Please design the drive wheel for a 0.5 kg tracked robot used indoors. Measure from the wheel's inner face, outward along the axis.

The motor shaft is 3 mm round, 2.5 mm across its flat, and ends at 15.05 mm. It stalls at 0.055 N m. A fixed screw head, 3.2 mm across and 4.5 mm off the axis, reaches 0.35 mm past the inner face.

The rubber track is 19.4 mm wide, centred at 10.15 mm. Ten pitches go round per turn, with the middle of its 1.2 mm band at a radius of 12.85 mm. Inside, each pitch has a cross rib 0.85 mm high and 1.8 mm wide, and a central lug 7 mm wide at its root, 3.3 mm high and 2.6 mm thick.

Yearly need: 4,000.

At 4,000 a year a mould pays, and ABS is tough enough and takes adhesive. The wheel has two drums, 22.8 mm in diameter, on which the track's cross ribs rest. Ten ribs rise from them to 24.4 mm and drive the track.

Between the drums a groove takes the lugs. It is 7.7 mm wide at the top and 17.2 mm in diameter at its floor, which leaves 0.35 mm under a lug. No straight pull can free that groove, so two slides form it. The drums taper away from it by 1°.

Walls are about 1 mm, and eight spokes stiffen the dished outer face. The D bore has a straight seat 7 mm long. At stall, 55 N mm on the loaded half of its flat peaks near 19 MPa, about half of what ABS stands. A 1.5 mm vent lets air out as the shaft goes in with its adhesive. The hub starts 0.6 mm in and is slim enough to pass the screw head.

The part in CadQuery (millimetres):

```python
"""Wheel. Axis along z, from the inner face to the outer one. The mould parts at the two edges of the groove."""

import math
import cadquery as cq

OVERALL_W = 105
WHEEL_D, WHEEL_W = 24.4, 20.3
DRUM_R, DRUM_W = 11.4, 6.3
WHEEL_WALL, WHEEL_FILLET = 1.0, 0.4
WHEEL_DRAFT = 1.0
WHEEL_RIBS, WHEEL_RIB_W = 10, 1.3
GROOVE_R, GROOVE_FLOOR_W = 8.6, 6.4
DISH_DEPTH, DISH_BOSS_R = 5.0, 5.4
CAP_R, CAP_H = 3.0, 0.9
SPOKES, SPOKE_T, SPOKE_ROOT_T = 8, 0.9, 1.3
RIM_TEETH, RIM_TOOTH_H, RIM_GAP_W = 30, 0.5, 1.0
HUB_R, HUB_SETBACK = 2.7, 0.6  # hub sleeve
BORE_PLAY, BORE_SEAT_L, VENT_D, LEAD_IN = 0.1, 7, 1.5, 0.3  # D bore, its straight seat, its vent and its mouth
WHEEL_X = OVERALL_W / 2 - WHEEL_W
SHAFT_D = 3
SHAFT_L = 18
SHAFT_FLAT = 2.5
CHASSIS_W = 62.5
SIDE_WALL = 2
MOTOR_X = CHASSIS_W / 2 - SIDE_WALL


def tan(degrees):
    return math.tan(math.radians(degrees))


def turned(points, rounding):
    """Revolves a profile of (radius, z) about z. A third item, True, rounds that corner."""
    corners = [p[:2] for p in points]
    rounded = [p[:2] for p in points if len(p) == 3]
    profile = (
        cq.Sketch()
        .polygon(corners + corners[:1])
        .vertices()
        .filter(lambda v: any(math.dist((v.X, v.Y), p) < 0.01 for p in rounded))
        .fillet(rounding)
        .reset()
    )
    return cq.Workplane("XZ").placeSketch(profile).revolve(360, (0, 0, 0), (0, 1, 0))


def d_section(play=0.0):
    """The motor shaft: 3 round, 2.5 across its flat."""
    flat_x = SHAFT_FLAT - SHAFT_D / 2 + play / 2
    return (
        cq.Sketch()
        .circle((SHAFT_D + play) / 2)
        .push([(flat_x + SHAFT_D / 2, 0)])
        .rect(SHAFT_D, SHAFT_D, mode="s")
        .reset()
    )


def around(body, count, start_angle=0):
    """Copies of a body, evenly spaced about z."""
    shape = body.val()
    return cq.Workplane().polarArray(0, start_angle, 360, count).eachpoint(lambda loc: shape.moved(loc))


slope, wall = tan(WHEEL_DRAFT), WHEEL_WALL
rim_r, bore_r = DRUM_R - DRUM_W * slope, DRUM_R - DRUM_W * slope - wall
inner, outer = DRUM_W, WHEEL_W - DRUM_W
floor_low, floor_high = (WHEEL_W - GROOVE_FLOOR_W) / 2, (WHEEL_W + GROOVE_FLOOR_W) / 2
dish = WHEEL_W - DISH_DEPTH
trough = floor_high + wall
shaft_end = MOTOR_X + SHAFT_L - WHEEL_X
core_r = GROOVE_R - wall


def rib_half(start, end):
    return (
        cq.Workplane(origin=(WHEEL_D / 2 - WHEEL_RIB_W / 2, 0, start))
        .circle(WHEEL_RIB_W / 2)
        .workplane(offset=end - start)
        .circle(WHEEL_RIB_W / 2 - DRUM_W * slope)
        .loft(ruled=True)
    )


rib = rib_half(inner, 0).union(rib_half(outer, WHEEL_W))

root = bore_r + wall / 2
spoke_low, spoke_high = (
    [
        (CAP_R, -(SPOKE_T + grow) / 2),
        (DRUM_R, -(SPOKE_ROOT_T + grow) / 2),
        (DRUM_R, (SPOKE_ROOT_T + grow) / 2),
        (CAP_R, (SPOKE_T + grow) / 2),
    ]
    for grow in (2 * (WHEEL_W - floor_high) * slope, 0)
)
spoke_sides = (
    cq.Workplane(origin=(0, 0, floor_high))
    .polyline(spoke_low)
    .close()
    .workplane(offset=WHEEL_W - floor_high)
    .polyline(spoke_high)
    .close()
    .loft(ruled=True)
)
spoke = (
    cq.Workplane("XZ")
    .polyline([
        (DISH_BOSS_R - wall / 2, dish - wall / 2),
        (core_r - wall / 2, trough - wall / 2),
        (root, outer + wall / 2),
        (root, WHEEL_W - wall / 4),
        (bore_r - wall / 2, WHEEL_W - wall / 4),
        (DISH_BOSS_R, dish),
        (DISH_BOSS_R - wall / 2, dish),
    ])
    .close()
    .extrude(SPOKE_ROOT_T, both=True)
    .intersect(spoke_sides)
)

notch = (
    cq.Workplane("YZ", origin=(bore_r - wall / 2, 0, 0))
    .polyline([
        (-RIM_GAP_W / 2 - 0.1, 0),
        (RIM_GAP_W / 2 + 0.1, 0),
        (RIM_GAP_W / 2 - 0.1, RIM_TOOTH_H),
        (-RIM_GAP_W / 2 + 0.1, RIM_TOOTH_H),
    ])
    .close()
    .extrude(2 * wall)
)

wheel = turned(
    [
        (0, HUB_SETBACK),
        (HUB_R, HUB_SETBACK),
        (HUB_R + dish * slope, dish - wall, True),
        (DISH_BOSS_R - wall / 4, dish - wall, True),
        (core_r - GROOVE_FLOOR_W * slope, floor_high - wall / 4, True),
        (core_r, floor_low - 0.8 * wall),
        (bore_r - inner * slope, inner - 0.8 * wall, True),
        (bore_r, 0),
        (rim_r, 0),
        (DRUM_R, inner),
        (GROOVE_R, floor_low, True),
        (GROOVE_R, floor_high, True),
        (DRUM_R, outer),
        (rim_r, WHEEL_W),
        (bore_r, WHEEL_W),
        (bore_r - inner * slope, outer + wall, True),
        (core_r, trough, True),
        (DISH_BOSS_R + wall / 2, dish - wall / 2),
        (DISH_BOSS_R, dish),
        (CAP_R, dish),
        (CAP_R - CAP_H, dish + CAP_H),
        (0, dish + CAP_H),
    ],
    WHEEL_FILLET,
)
wheel = (
    wheel.union(around(rib, WHEEL_RIBS))
    .union(around(spoke, SPOKES))
    .cut(around(notch, RIM_TEETH, start_angle=180 / RIM_TEETH))
)

# D bore for the 3 mm motor shaft, which stops on its end
draft_l = shaft_end - BORE_SEAT_L
bore = cq.Workplane().placeSketch(d_section(BORE_PLAY)).extrude(shaft_end)
bore_draft = (
    cq.Workplane()
    .placeSketch(
        d_section(BORE_PLAY + 2 * draft_l * slope),
        d_section(BORE_PLAY).moved(cq.Location((0, 0, draft_l))),
    )
    .loft()
)
mouth = cq.Solid.makeCone(
    SHAFT_D / 2 + LEAD_IN, SHAFT_D / 2 - 2 * LEAD_IN, 3 * LEAD_IN, pnt=cq.Vector(0, 0, HUB_SETBACK)
)
vent = cq.Workplane().circle(VENT_D / 2).extrude(WHEEL_W)

result = wheel.cut(bore).cut(bore_draft).cut(cq.Workplane(obj=mouth)).cut(vent)
```
